A carbon must be pressed on the 8 mm commutator of a 24 V motor, and fed from its terminal, by a single part; two a motor make 100,000 a year. Taken from the motor's axis, the carbon's shoulder is 8 mm out along its travel, the carbon being 2.5 mm wide and 4 mm along the shaft, with a 2 mm long tenon of 2.5 × 2.6 mm behind it, and the terminal's flat foot stands parallel to the travel, its inner face 13.52 mm to the side, 3 mm to each side of the axis and 6.5 mm along the shaft, centred on the carbon. It should press with about 0.85 N when new and at least 0.4 N after 1.6 mm of wear, carry 0.73 A steadily and 9.2 A for three seconds, and stay inside a 30.7 mm round housing in dry air.

Spring and conductor in one piece points to phosphor bronze: a strip 0.2 mm thick and 5.5 mm wide, blanked and bent. It lies on the terminal's foot, to which it is welded, turns through a 2.5 mm bend and crosses behind the carbon.

The long arm keeps the force from falling too fast. Free, the leaf is bent 15 degrees further than it sits, which is 13.4 × tan 15° = 3.6 mm at the carbon. After 1.6 mm of wear 2.0 mm remains, so a little over half the force. At 0.85 N the strip sees 0.85 × 13.4 / (5.5 × 0.2² / 6) = 310 MPa. The force itself is to be tested.

At stall the full strip carries 9.2 / 1.1 = 8.4 A/mm², and the two sides of the window, with 2 × 1.4 × 0.2 = 0.56 mm², up to 9.2 / 0.56 = 16.4 A/mm², for three seconds only. That warms them by some 30 degrees at most.

The carbon's shoulder rests on the leaf, and its tenon passes through a window. Two lips, bent from the window's own metal, stand 2.44 mm apart and grip the 2.5 mm tenon. About 1.4 mm of strip remains on each side of the window.

CAD program (build123d, mm):

```python
"""Brush leaf, drawn as it sits on a new carbon. Free, it must be bent 15 degrees further, or it will not press.

The motor's axis is z, and the carbon travels along y.
"""

from build123d import *

LEAF_T, LEAF_W, LEAF_BEND, LEAF_Y, LEAF_TIP = 0.2, 5.5, 2.5, 8, 3.4
BRUSH = (2.5, 4)
TENON_L = 2
LIP_W, LIP_L, LIP_BEND, LIP_RELIEF, LIP_GRIP = 2.2, 1.6, 0.6, 0.25, 0.03  # two sprung lips grip the carbon's tenon, with about 5 N
TERMINAL_X = 13.75
TERMINAL_T = 0.46
FOOT_W = 6
LEAF_X = TERMINAL_X - TERMINAL_T / 2
LIP_X = BRUSH[0] / 2 - LIP_GRIP
LIP_ROOT = LIP_X + LEAF_T + LIP_BEND


def corner(sketch, x, y):
    return sketch.vertices().sort_by_distance((x, y, 0))[0]


with BuildPart() as leaf:
    with BuildSketch() as section:
        Polygon((LEAF_X, -FOOT_W / 2), (LEAF_X, LEAF_Y + LEAF_T), (-LEAF_TIP, LEAF_Y + LEAF_T), (-LEAF_TIP, LEAF_Y),
                (LEAF_X - LEAF_T, LEAF_Y), (LEAF_X - LEAF_T, -FOOT_W / 2), align=None)
        fillet(corner(section, LEAF_X, LEAF_Y + LEAF_T), LEAF_BEND + LEAF_T)
        fillet(corner(section, LEAF_X - LEAF_T, LEAF_Y), LEAF_BEND)
    extrude(amount=LEAF_W / 2, both=True)
    with Locations((0, LEAF_Y)):
        Box(2 * LIP_ROOT, TENON_L, LIP_W + 2 * LIP_RELIEF, mode=Mode.SUBTRACT)
    with BuildSketch(Pos(0, LEAF_Y)) as lips:  # bent up from the window's own metal
        Polygon((LIP_X, 0), (LIP_ROOT + LIP_RELIEF, 0), (LIP_ROOT + LIP_RELIEF, LEAF_T), (LIP_X + LEAF_T, LEAF_T), (LIP_X + LEAF_T, LIP_L),
                (LIP_X, LIP_L), align=None)
        fillet(corner(lips, LIP_X, 0), LIP_BEND + LEAF_T)
        fillet(corner(lips, LIP_X + LEAF_T, LEAF_T), LIP_BEND)
        mirror(about=Plane.YZ)
    extrude(amount=LIP_W / 2, both=True)

result = leaf.part
```
